A snail-shaped toy robot has an open corner between its face and the frame behind it. Cover the right-hand one with a rounded skin that narrows toward the top, up to 50 mm high. Taking a datum on the corner's front line, two pins enter from the front at heights of 8 and 24 mm. They are 4.8 mm thick, with a 5.3 mm snap bead 7.4 mm behind the joint plane, which lies 4 mm ahead of the datum. A third pin of the same kind points outward, level with the datum but 16 mm behind it, from a joint plane 12 mm inboard. It comes on a loose block, which is put on the cover first. A moving track passes 5 mm outboard of the front line. The cover carries only handling loads and is clipped on by a child. Yearly need: 100,000.

Three pins in two directions hold the cover without any further fastening, so the shape is a skin strung between them. I mould it in ABS with a 1.5 mm wall, curved to a 23.6 mm radius. It reaches 3.6 mm outboard of the front line, which keeps it off the track.

A thicker strip along the front edge takes the two front pins. Behind each 4.9 mm hole a small window gives the bead something to catch on. Each window also cuts into the skin. If the skin curved from the front line on, only 0.35 mm of it would be left there, and a bevel along the whole front edge would leave a rim of only 0.25 mm beside each counterbore. Both are too thin to mould soundly. So the skin's outside runs on flat, 3.6 mm outboard, to 5 mm behind the front line, and then slopes down into the curve, which leaves 0.75 mm over the windows; and the bevel starts above the upper counterbore, which leaves a rim of 0.5 mm. Both holes point the same way, so one slide forms them. Two pockets core the strip out to a 1.5 mm floor.

The third hole lies along the mould's opening, so it needs no slide. It sits in a boss under the skin, and a 6.7 mm scoop leads down to it.

The outline shrinks from 19.6 mm behind the front line at the foot to a rounded tip at the top.

The model, in CadQuery:

```python
"""Right fairing. A tapered side cover; X runs up from its lowest hole, Y backward."""

import math
import cadquery as cq

U = 8.0  # hole pitch
PLAY = 0.2  # between neighbouring blocks
THICK = U - PLAY  # a beam, along its holes
HOLE = 4.9  # the system's pin hole
COUNTERBORE = 6.2
LAND = 0.7  # half length of a pin hole's parallel part, where the pin grips
SEAT = 3.1  # middle of a hole to the floor of its counterbore
LIP_ROOM = 5.7
DRAFT = 0.6
SLOPE = math.tan(math.radians(DRAFT))
WALL = 1.5
PANEL_R = 23.6  # outer skin of curved panels and fairings
PANEL_AXIS = -20.0  # its centre, inboard of the front line
SKIN_FLAT = 5.0  # the skin runs on flat so far behind the front line, to cover the lips' windows
TUBE_R = 3.6
LOWER_TUBE = (2 * U, -U)
FAIRING_FOOT, FAIRING_HIGH = -4.2, 46.5


def turned(*points):
    """A body of revolution about Z, from (radius, z) points."""
    return cq.Workplane("XZ").polyline(points).close().revolve(360, (0, 0, 0), (0, 1, 0))


def rib(x0, x1, y0, y1, root, tip):
    """A drafted block that has its full size at z = root."""
    plane = cq.Plane(
        origin=((x0 + x1) / 2, (y0 + y1) / 2, root),
        xDir=(1, 0, 0),
        normal=(0, 0, 1 if tip > root else -1),
    )
    return cq.Workplane(plane).rect(x1 - x0, y1 - y0).extrude(abs(tip - root), taper=DRAFT)


def post(x, y, d, root, tip):
    """A drafted round post that has the diameter d at z = root."""
    body = turned((0, root), (d / 2, root), (d / 2 - abs(tip - root) * SLOPE, tip), (0, tip))
    return body.translate((x, y, 0))


def pin_hole():
    """The system's pin hole through one layer, along Z."""
    r, cb = HOLE / 2, COUNTERBORE / 2
    half = [
        (r, LAND),
        (r + (SEAT - LAND) * 2 * SLOPE, SEAT),
        (cb - 0.03, SEAT),
        (cb, SEAT + 1.2),
        (0, SEAT + 1.2),
    ]
    return turned(*[(a, -z) for a, z in half[::-1]], *half)


def side_hole(deep=2 * SEAT + 0.2):
    """A pin hole that one core pin forms from +Z; the pin's lip catches in a window behind it."""
    r, cb = HOLE / 2, COUNTERBORE / 2
    return turned(
        (0, SEAT - deep),
        (r - (deep - SEAT) * SLOPE, SEAT - deep),
        (r + SEAT * SLOPE, SEAT),
        (cb, SEAT),
        (cb, U / 2 + 0.3),
        (0, U / 2 + 0.3),
    )


def lip_window(x, y, long=1.25, below=4.2):
    """Room for the lip of a pin that lies along Y: from y on, and open downward."""
    a = LIP_ROOM / 2
    return (
        cq.Workplane("XZ", origin=(x, y, 0))
        .moveTo(-a, 0)
        .threePointArc((0, a), (a, 0))
        .lineTo(a + below * SLOPE, -below)
        .lineTo(-a - below * SLOPE, -below)
        .close()
        .extrude(-long)
    )


def under_skin(depth=0.0, flat=0.0):
    """All that lies under the curved skin of a panel, from so deep under its face, which can first run on flat."""
    r, bend = PANEL_R - depth, 2 * math.atan(flat / PANEL_R)
    middle = (math.pi / 2 - bend) / 2
    space = (
        cq.Workplane("YZ")
        .moveTo(r, PANEL_AXIS)
        .threePointArc(
            (r * math.cos(middle), PANEL_AXIS + r * math.sin(middle)),
            (r * math.sin(bend), PANEL_AXIS + r * math.cos(bend)),  # where the slope behind the flat meets the curve
        )
    )
    if flat:
        space = space.lineTo(flat * r / PANEL_R, PANEL_AXIS + r)
    return space.lineTo(-U, PANEL_AXIS + r).lineTo(-U, PANEL_AXIS).close().extrude(7 * U, both=True)


FAIRING_HOLES = (U, 3 * U)

(u, w), r, foot = LOWER_TUBE, TUBE_R, FAIRING_FOOT
tip = foot + FAIRING_HIGH

outline = (
    cq.Workplane("XY", origin=(0, 0, -2 * U))
    .moveTo(29, 15.2)
    .lineTo(14, 17.8)
    .lineTo(3, 19.3)
    .lineTo(foot, 19.6)
    .lineTo(foot, -3.75)
    .lineTo(tip - 3.6, -3.75)
    .threePointArc((tip - 0.1, -0.9), (tip - 0.9, 3))
    .threePointArc((37.6, 7.7), (34.2, 12.6))
    .threePointArc((32, 14.4), (29, 15.2))
    .close()
    .extrude(3 * U)
)

fairing = under_skin(flat=SKIN_FLAT).cut(under_skin(WALL, SKIN_FLAT)).intersect(outline)
fairing = fairing.union(rib(foot, FAIRING_HOLES[1] + 3.9, -3.75, SEAT + 0.03, r - 1, -r))
fairing = fairing.union(
    post(0, u, 7.9, r, w - THICK / 2)
    .union(rib(foot + 0.02, 4.5, u - 4.5, u + 1, r, w + 2.9))
    .intersect(under_skin(0.3))
)

# the third pin's hole, down through the skin, with the scoop that leads to it
fairing = fairing.cut(pin_hole().translate((0, u, w))).cut(post(0, u, 6.7, 5, w + THICK / 2))

# the bevel along its front edge, clear of the counterbores
bevel_start = FAIRING_HOLES[1] + U / 2
fairing = fairing.cut(
    cq.Workplane("YZ", origin=(bevel_start, 0, 0))
    .polyline([(-3.9, r - 0.28), (-2.1, r + 0.05), (-3.9, r + 0.05)])
    .close()
    .extrude(tip - bevel_start)
)

for x in FAIRING_HOLES:
    fairing = fairing.cut(side_hole().rotate((0, 0, 0), (1, 0, 0), 90).translate((x, 0, 0)))
    fairing = fairing.cut(lip_window(x, SEAT - 0.03))

for x in (1.0, 2 * U):
    fairing = fairing.cut(rib(x - 3.3, x + 3.3, -2.4, 1.8, -r - 0.1, r - WALL))

result = fairing
```
